At the wrist of a desktop robot a tool holder hangs between the forearm's two side plates. The pin asked for here is its hinge.

- Side plates: 5.00 mm holes in line, outer faces 33.08 mm apart.
- Between them, two ball bearings in the tool holder, 5 mm bore, centred 9.5 mm either side of the middle, each with a washer toward its plate.
- Load: about 30 N across the pin, shared by the two sides.
- The pin goes in from one side by hand and is drawn out with pliers for service. It must not work its way out in between.
- Room: 5 mm beyond each plate.
- 20 a year, dry indoor air, no lubrication.

The bearings' 5 mm bore fixes the diameter, and strength has plenty in hand. 15 N a side, acting 5.5 mm from the plate's middle, bends the pin to about 7 MPa. I make it 4.98 mm, so it slides through holes and bearings by hand with 0.02 mm of play.

It is turned from 303 stainless, which machines freely and will not rust in dry air without oil. The head is 7 mm across and 3 mm high, enough for pliers to grip and within the 5 mm of room.

At the other end a 4 mm groove takes a standard E-clip. It starts 33.28 mm under the head, 0.2 mm beyond the far plate, so the clip keeps the pin in without squeezing the plates. A short land behind the groove backs the clip, and a 0.3 mm chamfer on the tip finds the holes. The whole pin is 37.9 mm long.

CAD program (FreeCAD, mm):

```python
"""Wrist pin."""

import FreeCAD as App
import Part
from FreeCAD import Vector

PLATE = 3.04
LEAD_IN = 0.3
PIN_D = 5
PIN_PLAY = 0.02
CLIP_PLAY = 0.2
GROOVE_D = 4
GROOVE_WIDTH = 0.75
PIN_LAND = 0.9
WRIST_HEAD = (7, 3)
FORE_IN = 13.5
FORE_OUT = FORE_IN + PLATE


def turned(*points):
    """The half section through (radius, z) points, revolved about z."""
    outline = [Vector(r, 0, z) for r, z in points]
    face = Part.Face(Part.makePolygon(outline + outline[:1]))
    return face.revolve(Vector(0, 0, 0), Vector(0, 0, 1), 360)


def pin_end(grip):
    """(radius, z) along a pin from its clip's groove to its tip."""
    r, groove = (PIN_D - PIN_PLAY) / 2, grip + CLIP_PLAY
    tip = groove + GROOVE_WIDTH + PIN_LAND
    return [
        (r, groove),
        (GROOVE_D / 2, groove),
        (GROOVE_D / 2, groove + GROOVE_WIDTH),
        (r, groove + GROOVE_WIDTH),
        (r, tip - LEAD_IN),
        (r - LEAD_IN, tip),
        (0, tip),
    ]


def headed_pin(head_d, head_height, grip):
    """The head's underside is z = 0."""
    return turned(
        (0, -head_height),
        (head_d / 2 - LEAD_IN, -head_height),
        (head_d / 2, LEAD_IN - head_height),
        (head_d / 2, 0),
        ((PIN_D - PIN_PLAY) / 2, 0),
        *pin_end(grip),
    )


WRIST_GRIP = 2 * FORE_OUT

result = headed_pin(*WRIST_HEAD, WRIST_GRIP)
Part.show(result)
```
